We need the back panel for the hanging space of a wardrobe, one for each of 300 units a year. It stiffens the box and is clamped behind a safe.

Heights are from the floor, x from the middle. The panel lies on the rear edges of two 18 mm sides (x = 655 to 673, both hands) and two 18 mm boards centred at heights 572 and 1,740. Panels above and below meet it on those two boards. Each has a rebate 6 mm deep and 18 mm high in its front face, and their rear faces are 12 mm behind the boards' edges. The boards and sides have pilot holes for 3.5 mm screws in the middle of their rear edges: at x = 0, ±280 and ±560 in both boards, and at heights 760, 1,160 and 1,560 in each side. The neighbours' laps are drilled at the same x as the boards.

Four 7.5 mm wall screws from the safe pass through at x = 269 and 569, heights 1,168.5 and 1,278.5. Two 50 mm wide wooden spacers stand in front at the same x, with a packer behind. Four 5 mm screws join packer and spacers, at the same x and heights 1,198.5 and 1,248.5. Stock sheets measure 2,440 x 1,220 mm. The front shows: white, wipeable.

To cover both sides and lap both boards fully, the panel must be 1,346 mm wide and 1,186 mm high. That fits a stock sheet only with its width along the sheet's length, and leaves 34 mm across.

I use 12 mm white-faced, moisture-resistant MDF. The rear face has a rebate 18 mm high and 6 mm deep along top and bottom. It fits the neighbours' rebates, so the joint stays 12 mm thick, and one row of screws holds both panels to the board's edge.

Sixteen 4 mm screw holes follow the edges: five in each lap, three down each side. The side holes are countersunk from behind. The wall screws get 9 mm holes, so they clamp the panel without bearing on it. Between them, four 5.5 mm holes pass the screws that join packer and spacers. Every cut is made from the rear face, so the router needs one set-up.

The part in CadQuery (millimetres):

```python
"""Middle back."""

import cadquery as cq

WIDTH = 1310
T = 18  # white-faced board: MDF, and plywood for the top shelf, which carries the rail
DECK_H = 500
HANGING_H = 1150
BACK_T = 12
BASE_H = 63
HALF = WIDTH / 2
OUTER = WIDTH / 2 + T
FLOOR = BASE_H + T
Z_DECK = FLOOR + DECK_H - T / 2
Z_SHELF = Z_DECK + HANGING_H + T
LAP_Z = (Z_DECK, Z_SHELF)  # three backs, each within a sheet, are half-lapped on these boards' edges
BACK_SPAN = (Z_DECK - T / 2, Z_SHELF + T / 2)
BASE_SCREW = (5, 80)
BACK_SCREW = (3.5, 35)
CLEARANCE = {6: 6.5, 5: 5.5, 3.5: 4}
BACK_X, BACK_Z = (-560, -280, 0, 280, 560), (160, 460, 760, 1160, 1560, 1830, 2030)
BAR_H = 540
BAR_AT = (431, 122, FLOOR + DECK_H)
SAFE_GAP = 5  # it hangs on the wall, clear of the minibar
SAFE_H = 195
SAFE_AT = (419, 200, BAR_AT[2] + BAR_H + SAFE_GAP)
ANCHOR_X = (-150, 150)
ANCHOR_Z = (-55, 55)
ANCHOR_HOLE = 9
BLOCK_SCREW_Z = (-25, 25)
Z_SAFE = SAFE_AT[2] + SAFE_H / 2
HANDS = (-1, 1)


def back_screws(low, high):
    """z and x of the back's screws between two heights."""
    points = [(z, x) for x in BACK_X for z in LAP_Z]
    points += [(z, hand * (HALF + T / 2)) for hand in HANDS for z in BACK_Z]
    return [(z, x) for z, x in points if low < z < high]


def safe_holes(rows):
    """z and x of the holes behind the safe."""
    return [(Z_SAFE + z, SAFE_AT[0] + x) for x in ANCHOR_X for z in rows]


low, high = BACK_SPAN
rear = cq.Workplane("ZX", origin=(0, BACK_T, 0))  # local x is z, local y is x

result = (
    cq.Workplane("XY", origin=(0, 0, low))
    .box(2 * OUTER, BACK_T, high - low, centered=(True, False, False))
    .copyWorkplane(rear)
    # One row of screws passes through both halves of a lap.
    .pushPoints([(z, 0) for z in LAP_Z])
    .rect(T, 2 * OUTER)
    .cutBlind(-BACK_T / 2)
    .copyWorkplane(rear)
    .pushPoints(back_screws(low, high))
    .cskHole(CLEARANCE[BACK_SCREW[0]], 2 * BACK_SCREW[0], 90)
    .copyWorkplane(rear)
    .pushPoints(safe_holes(ANCHOR_Z))
    .hole(ANCHOR_HOLE)
    .copyWorkplane(rear)
    .pushPoints(safe_holes(BLOCK_SCREW_Z))
    .hole(CLEARANCE[BASE_SCREW[0]])
)
```
